We need the base of a benchtop measuring machine, 300 a year. Datum: table centre, z up from the bench.

- Guide rail, 60 x 159 mm: underside z 130, inner face x -324, M8 cross bolts at z 156, y ±215 and ±362.5. Under it a pad travels from y -256 to 308; it reaches x -326 down to z 118, its arm x -332.
- Flat rail, 100 x 30: underside z 92, x 184 to 284, M8 screws at x 200, y -170, 5, 180, 355. Under it a jaw travels along y; it reaches in to x 230.
- Granite table, underside z 190, on M16 x 1.5 screws at (-150, -215), (150, -215), (0, 300). Each takes up to 4,200 N. Two M10 bolts at (±115, -180) pull it down with 1,400 N each.
- Under the granite also two 8 mm pins at (-247, ±362) and two M4 rubber buffers at (-202, 364) and (158, 364).
- Feet: M16 x 1.5 screws at (-203, -330), (135, -330), (-30, 345); M12 anti-tip bolts at (-272, 330), (135, 330).
- Feed rod, 8 mm, along y at x -354, z 69: a 16 mm bush in front, a loose hole behind.
- On the back: three air units at x -60, -100, -140, each on two M4 screws at z 160; an M20 x 1.5 socket at x -178 and an M16 x 1.5 cable gland at x -226, both at z 100.

Shock absorbers stop 16 J within 25 mm, so they push at least 640 N along y near the guide rail's ends. It stands on three adjustable feet in a workshop at 15 to 30 °C. Both rails are aluminium. Geometry must last; mass matters.

Two rails and a table must keep their places, so one piece carries all three. A sand casting in A356 suits 300 a year, grows with the aluminium rails and is light. It is stress-relieved before milling, so that the seats stay true.

The form is an open tray 150 mm high with an 8 mm floor and a rim 7 mm thick at the top. Ribs start at 7.4 mm and grow to about 13 mm at the floor through their draft. All three table screws stand on ribs, in bosses 32 mm across: 4,200 N on 603 mm² is 7 MPa. Three floor windows save metal.

Four posts take the guide rail's bolts, and ears at the two ends carry its weight and meet the shock absorbers. The middle posts are milled back to x -324 down to z 116, which leaves the travelling pad 2 mm. Four lower posts carry the flat rail.

The part in CadQuery (millimetres):

```python
"""Base."""

from math import cos, radians, sin, tan
import cadquery as cq

X, Y, Z = cq.Vector(1, 0, 0), cq.Vector(0, 1, 0), cq.Vector(0, 0, 1)
SIDES = (-1, 1)
PITCH = {4: 0.7, 8: 1.25, 12: 1.75}
TIGHT = 0.02  # a dowel's hole is reamed so much under
POINT = 59  # half the angle of a drill's point
DRAFT = 1
POCKET_DRAFT = 1.5
STOCK = 4  # on cast faces that are milled


class Drilling:
    def __init__(self, at, along, d, depth, kind, through, pitch):
        self.at, self.along = cq.Vector(at), along
        self.d, self.depth, self.kind, self.through, self.pitch = d, depth, kind, through, pitch


def hole(at, along, d, depth, kind="drill", through=False, pitch=None):
    if kind == "tap":
        pitch = pitch or PITCH[d]
    return Drilling(at, along, d, depth, kind, through, pitch)


def slope(angle):
    return tan(radians(angle))


RAIL_X = -354
RAIL_W = 60
RAIL_Z = 130
PAD_WALL = 14
BUSH_D = 16
ROD_D = 8
ROD_GUIDE = ROD_D + 1
BASE_Z, BASE_TOP, BASE_Y, BASE_WALL, BASE_FLOOR, RIB_T, RIB_TOP = 32, 182, 377, 7, 8, 6, 156
BASE_LEFT, BASE_RIGHT = -312, 180  # the webbed body behind the front wall
FRONT_LEFT, FRONT_RIGHT, FRONT_T, EAR_T = -396, 288, 17, 29
RIBS_X, RIBS_Y, FLOOR_WINDOW = (-150, 0), (-215, 215), (80, 260)
RAIL_SEAT_X = RAIL_X + RAIL_W / 2
RAIL_POSTS = (-(BASE_Y - EAR_T / 2), *RIBS_Y, BASE_Y - EAR_T / 2)
POST_RELIEF = RAIL_Z - PAD_WALL  # the middle posts are milled this low, for the pad under the rail
RAIL_HOLES = [hole((RAIL_SEAT_X, y, RIB_TOP), X, 8, 21, "tap") for y in RAIL_POSTS]
SUPPORT_X = 184
SUPPORT_Z = 92
SUPPORT_FRONT = -210
SUPPORT_POST_X = 218
SUPPORT_HOLES = [hole((SUPPORT_X + 16, SUPPORT_FRONT + 40 + 175 * k, SUPPORT_Z), -Z, 8, 21, "tap") for k in range(4)]
LEVEL_D = 16
LEVEL_PITCH = 1.5
FOOT_BOSS_TOP = 60
FOOT_HOLES = [hole((x, y, FOOT_BOSS_TOP), -Z, LEVEL_D, FOOT_BOSS_TOP - BASE_Z, "tap", True, LEVEL_PITCH) for x, y in ((-203, -330), (135, -330), (-30, 345))]
TIP_HOLES = [hole((x, 330, FOOT_BOSS_TOP), -Z, 12, FOOT_BOSS_TOP - BASE_Z, "tap", True) for x in (-272, 135)]
TABLE_HOLES = [hole((x, y, RIB_TOP), -Z, LEVEL_D, 36, "tap", pitch=LEVEL_PITCH) for x, y in ((RIBS_X[0], RIBS_Y[0]), (-RIBS_X[0], RIBS_Y[0]), (RIBS_X[1], 300))]
TABLE_PINS = [hole((-247, s * 362, BASE_TOP), -Z, 8 - TIGHT, 10, "ream") for s in SIDES]
TABLE_BUFFERS = [hole((x, 364, BASE_TOP), -Z, 4, 8, "tap") for x in (-202, 158)]  # 2 under the granite
HOLD_HOLES = [hole((115 * s, -180, FOOT_BOSS_TOP), -Z, 11, FOOT_BOSS_TOP - BASE_Z, through=True) for s in SIDES]
SPANNER_GAPS = [(BASE_RIGHT - 25, BASE_RIGHT + 5, RIBS_Y[0] - 55, RIBS_Y[0] + 55), (-30, 70, BASE_Y - 25, BASE_Y + 5)]  # in the rim, for two table screws
Y_ROD_Z = 69
Y_FEED = (RAIL_X, -BASE_Y + (Y_ROD_Z - 13 - BASE_Z) * slope(DRAFT), Y_ROD_Z)
REAR = cq.Plane((0, BASE_Y, BASE_Z), (-1, 0, 0), (0, cos(radians(DRAFT)), sin(radians(DRAFT))))  # the base's back
AIR_UNIT_W = 40
AIR_UNITS = [(60 + AIR_UNIT_W * k, 115) for k in range(3)]  # filter, fine filter, regulator
AIR_UNIT_HOLES = [hole(REAR.toWorldCoords((x + s * 13, y + 13, 0)), -REAR.zDir, 4, 8, "tap", True) for x, y in AIR_UNITS for s in SIDES]
SIGNAL_HOLES = [hole(REAR.toWorldCoords((x, 68, 0)), -REAR.zDir, d, 11, "tap", True, 1.5) for x, d in ((178, 20), (226, 16))]  # socket, gland
BASE_HOLES = [*RAIL_HOLES, *SUPPORT_HOLES, *FOOT_HOLES, *TIP_HOLES, *TABLE_HOLES, *HOLD_HOLES, *TABLE_PINS, *TABLE_BUFFERS, *AIR_UNIT_HOLES, *SIGNAL_HOLES,
              hole(Y_FEED, Y, BUSH_D, EAR_T, "ream", True), hole((RAIL_X, BASE_Y, Y_ROD_Z), -Y, ROD_GUIDE, EAR_T, through=True)]


def drafted(x0, x1, y0, y1, z, height, taper, r=None):
    """A block on a rectangle at z, with corners of radius r, which narrows along its height."""
    sketch = cq.Sketch().rect(x1 - x0, y1 - y0)
    if r:
        sketch = sketch.vertices().fillet(r).reset()
    return cq.Workplane("XY", origin=((x0 + x1) / 2, (y0 + y1) / 2, z)).placeSketch(sketch).extrude(height, taper=taper)


def hole_shape(h):
    r = h.d / 2
    if h.through:
        points = [(0, -h.depth - 1.5), (r, -h.depth - 1.5)]
    else:
        core, drilled = (r - h.pitch / 2, h.depth + 3 * h.pitch) if h.kind == "tap" else (r - 0.04, h.depth + 1)
        points = [(0, -drilled - core / slope(POINT)), (core, -drilled), (core, -h.depth), (r, -h.depth)]
    shape = cq.Workplane("XZ").polyline([(0, 1), *points, (r, 1)]).close().revolve(360, (0, 0, 0), (0, 1, 0))
    return shape.val().moved(cq.Location(cq.Plane(h.at, normal=-h.along)))


def block(x0, x1, y0, y1, z0, z1):
    return cq.Workplane("XY", origin=(x0, y0, z0)).box(x1 - x0, y1 - y0, z1 - z0, centered=False)


def boss(at, along, d, height, draft=POCKET_DRAFT):
    """A cast boss of diameter d at its face, which widens along its height."""
    return cq.Workplane(obj=cq.Solid.makeCone(d / 2, d / 2 + height * slope(draft), height, at, along))


def base_casting():
    """An open-webbed tray, parted at its underside."""
    height = BASE_TOP - BASE_Z
    inset = BASE_WALL + height * slope(DRAFT)
    xs = (BASE_LEFT + inset - RIB_T / 2, *RIBS_X, BASE_RIGHT - inset + RIB_T / 2)
    ys = (inset - BASE_Y - RIB_T / 2, *RIBS_Y, BASE_Y - inset + RIB_T / 2)
    casting = (
        cq.Workplane("XY", origin=(0, 0, BASE_Z))
        .moveTo(BASE_LEFT, -BASE_Y)
        .lineTo(FRONT_RIGHT - 5, -BASE_Y)
        .tangentArcPoint((5, 5))
        .lineTo(FRONT_RIGHT, FRONT_T - BASE_Y - 5)
        .tangentArcPoint((-5, 5))
        .lineTo(BASE_RIGHT + 10, FRONT_T - BASE_Y)
        .tangentArcPoint((-10, 10))
        .lineTo(BASE_RIGHT, BASE_Y - 10)
        .tangentArcPoint((-10, 10))
        .lineTo(BASE_LEFT, BASE_Y)
        .close()
        .extrude(height, taper=DRAFT)
    )
    casting = casting.cut(drafted(xs[0] + RIB_T / 2, xs[-1] - RIB_T / 2, ys[0] + RIB_T / 2, ys[-1] - RIB_T / 2,
                                  BASE_TOP, RIB_TOP - BASE_TOP, POCKET_DRAFT, 14))
    gap = RIB_T / 2 + (BASE_TOP - RIB_TOP) * slope(POCKET_DRAFT)
    for x0, x1 in zip(xs, xs[1:]):
        for y0, y1 in zip(ys, ys[1:]):
            pocket = drafted(x0 + gap, x1 - gap, y0 + gap, y1 - gap, RIB_TOP, BASE_Z + BASE_FLOOR - RIB_TOP, POCKET_DRAFT, 16)
            casting = casting.cut(pocket.faces("<Z").edges().fillet(4))
        x, (w, l) = (x0 + x1) / 2, FLOOR_WINDOW
        casting = casting.cut(drafted(x - w / 2, x + w / 2, -l / 2, l / 2, BASE_Z, BASE_FLOOR, -3, 30))
    for y in RAIL_POSTS:  # posts that the guide rail is bolted to
        casting = casting.union(drafted(RAIL_SEAT_X - STOCK - 1, BASE_LEFT + 20, y - EAR_T / 2, y + EAR_T / 2, BASE_Z, height, DRAFT, 4))
    for y in (RAIL_POSTS[0], RAIL_POSTS[-1]):  # ears that it lies on
        casting = casting.union(drafted(FRONT_LEFT, BASE_LEFT, y - EAR_T / 2, y + EAR_T / 2, BASE_Z, RAIL_Z + 3 - BASE_Z, DRAFT, 4))
    for h in SUPPORT_HOLES:
        casting = casting.union(drafted(BASE_RIGHT - 8, SUPPORT_POST_X, h.at.y - 15, h.at.y + 15, BASE_Z, SUPPORT_Z + 3 - BASE_Z, DRAFT, 6))
    for h in FOOT_HOLES + TIP_HOLES + TABLE_HOLES + HOLD_HOLES:
        casting = casting.union(boss(h.at, -Z, 32, h.at.z - BASE_Z - 2))
    for h in TABLE_PINS + TABLE_BUFFERS:
        casting = casting.union(boss(h.at, -Z, 18, height - 2, DRAFT))
    for spanner_gap in SPANNER_GAPS:
        casting = casting.cut(drafted(*spanner_gap, BASE_TOP, RIB_TOP - BASE_TOP, POCKET_DRAFT))
    return casting


base = (
    base_casting()
    .cut(block(FRONT_LEFT, RAIL_SEAT_X, -BASE_Y, BASE_Y, RAIL_Z, BASE_TOP))  # seat of the guide rail
    .cut(block(FRONT_LEFT, RAIL_SEAT_X, RIBS_Y[0] - EAR_T, RIBS_Y[1] + EAR_T, POST_RELIEF, RAIL_Z))
    .cut(block(SUPPORT_X, SUPPORT_POST_X, SUPPORT_FRONT, BASE_Y, SUPPORT_Z, BASE_TOP))  # seat of the support rail
)
for h in BASE_HOLES:
    base = base.cut(cq.Workplane(obj=hole_shape(h)))

result = base
```
